- Spins eight sample tubes at 6,000 rpm; 2,000 a year. Heights in mm from the wide end of its seat.
- Spindle: cone, 26 across at 0 and 20 at +10; M8 end up to +21; cross pin 3 x 32 at +7, a slotted spring pin (ISO 8752) whose free ends open to as much as 3.5.
- Nut: presses a 25 mm disc spring down at +25. Its 12 mm tail hangs through, kept captive by an 18.5 mm circlip at +12.
- Sleeves: 18 across, 99.4 long, leaning 38° with tips outward, mouths at radius 30.5 and +41. Each hangs on a 21.5 bead ending 8.5 below its mouth.
- Sleeve with full tube: 43 g at radius 60.
- Two magnets, 10 x 3, in the underside at radius 20, square to the pin.
- Below: slinger, 34 across, up to -1; motor cover, 96 across, up to -7, with a neck, 32 across, up to -4.5.
- Bowl: 204 across, floor at -44. The rotor lifts out through a 198 opening.
- Autoclave at 121 °C.

Each place pulls outward with 0.043 x 0.06 x 628² = 1,020 N, and the rotor is autoclaved, so I choose aluminium 7075-T6. I estimate up to 40 MPa at speed, still to be tested, against a yield above 400 MPa. A solid blank would weigh π x 97² x 77.5 x 0.0028 g = 6.4 kg for a rotor of about 0.9 kg. It is therefore forged as a hollow bell, then turned, bored and hard anodised.

The hollow also makes room for the motor's cover. A groove round the hub, left as forged, saves more weight. The outside is 194 mm across, 5 mm from the bowl, and ends in a 1.8 mm skirt that keeps the wind off the sleeves.

The slanted bores are 18.25 mm, with a 22 mm counterbore whose step carries the bead. The pin's slot is 9.5 mm deep, at least 0.75 mm more than the pin needs, so that the cone does the seating. The slot is 3.7 mm wide, 0.2 mm more than the pin's sprung ends at their widest. A 3.2 mm slot is up to 0.3 mm too narrow for them, and the rotor can jam on them before it seats. A 3 mm web with a 12.2 mm hole takes the nut's pressure and holds back its circlip.

The model, in FreeCAD:

```python
"""Rotor. The wide end of its seat is at z = 130."""

from math import sin, tan

import FreeCAD as App
import Part
from FreeCAD import Vector

PLACES = 8
LEAN = 38
SLEEVE_MOUTH = App.Placement(Vector(30.5, 0, 171), App.Rotation(Vector(0, 1, 0), -LEAN))
BEAD_TO = 8.5
POCKET_D, POCKET_END, SPOT_FACE_D = 18.25, 62, 22  # measured from the sleeve's mouth
ROTOR_R, ROTOR_FOOT_Z, ROTOR_TOP_Z, HUB_Z, WEB_Z, WEB_TOP_Z, WEB_HOLE = 97, 93, 170.5, 130, 152, 155, 12.2
ROTOR_OUTSIDE = [(ROTOR_R, ROTOR_FOOT_Z), (ROTOR_R, 112), (46.5, ROTOR_TOP_Z)]
ROTOR_RECESS = [(43, ROTOR_TOP_Z), (23, WEB_TOP_Z)]
ROTOR_HOLLOW = [(78, HUB_Z), (95.2, 110), (95.2, ROTOR_FOOT_Z)]  # a thin skirt keeps the wind off the sleeves
ROTOR_RELIEF = [(28, 128), (29.5, 144, 5), (63, 144, 5), (64.5, 128)]  # a groove round the hub, left as forged
CONE_D, CONE_TOP_D, CONE_TOP_Z = 26, 20, 140
DRIVE_SLOT = (36, 3.7, 9.5)  # clears the spring pin's free ends, which open to 3.5
MAGNET_R, MAGNET_D, MAGNET_T = 20, 10, 3
Z_AXIS = Vector(0, 0, 1)


def profile(points):
    """The outline through (x, z) or (x, z, corner radius)."""
    corners = [Vector(p[0], 0, p[1]) for p in points]
    edges, ends = [], []
    for i, corner in enumerate(corners):
        start = end = corner
        if len(points[i]) == 3:
            radius = points[i][2]
            back = (corners[i - 1] - corner).normalize()
            ahead = (corners[(i + 1) % len(corners)] - corner).normalize()
            half = back.getAngle(ahead) / 2
            start = corner + back * (radius / tan(half))
            end = corner + ahead * (radius / tan(half))
            middle = corner + (back + ahead).normalize() * (radius / sin(half) - radius)
            edges.append(Part.Arc(start, middle, end).toShape())
        ends.append((start, end))
    for i, (start, _) in enumerate(ends):
        edges.append(Part.makeLine(ends[i - 1][1], start))
    return Part.Face(Part.Wire(Part.sortEdges(edges)[0]))


def turned(points):
    """The profile (r, z) revolved about z."""
    return profile(points).revolve(Vector(0, 0, 0), Z_AXIS, 360)


def slot(length, width, height, z):
    """An upright slot along x, its length taken over the round ends."""
    x, r = (length - width) / 2, width / 2
    outline = Part.Wire([
        Part.makeLine(Vector(-x, -r, z), Vector(x, -r, z)),
        Part.Arc(Vector(x, -r, z), Vector(x + r, 0, z), Vector(x, r, z)).toShape(),
        Part.makeLine(Vector(x, r, z), Vector(-x, r, z)),
        Part.Arc(Vector(-x, r, z), Vector(-x - r, 0, z), Vector(-x, -r, z)).toShape(),
    ])
    return Part.Face(outline).extrude(Vector(0, 0, height))


bore, spot = POCKET_D / 2, SPOT_FACE_D / 2
pocket = turned([(0, 0), (spot, 0), (spot, -BEAD_TO), (bore, -BEAD_TO), (bore, -POCKET_END), (0, -POCKET_END)])
pocket = pocket.transformed(SLEEVE_MOUTH.toMatrix())
seat = [(WEB_HOLE / 2, WEB_TOP_Z), (WEB_HOLE / 2, WEB_Z), (CONE_TOP_D / 2, WEB_Z), (CONE_TOP_D / 2, CONE_TOP_Z), (CONE_D / 2, HUB_Z)]

rotor = turned([*ROTOR_OUTSIDE, *ROTOR_RECESS, *seat, *ROTOR_HOLLOW])
rotor = rotor.cut(turned(ROTOR_RELIEF))
rotor = rotor.cut([pocket.rotated(Vector(0, 0, 0), Z_AXIS, i * 360 / PLACES) for i in range(PLACES)])
rotor = rotor.cut(slot(*DRIVE_SLOT, HUB_Z))
for y in (-MAGNET_R, MAGNET_R):  # two magnets tell this rotor from the others
    rotor = rotor.cut(Part.makeCylinder(MAGNET_D / 2 + 0.05, MAGNET_T, Vector(0, y, HUB_Z)))

result = rotor.removeSplitter()
Part.show(result)
```
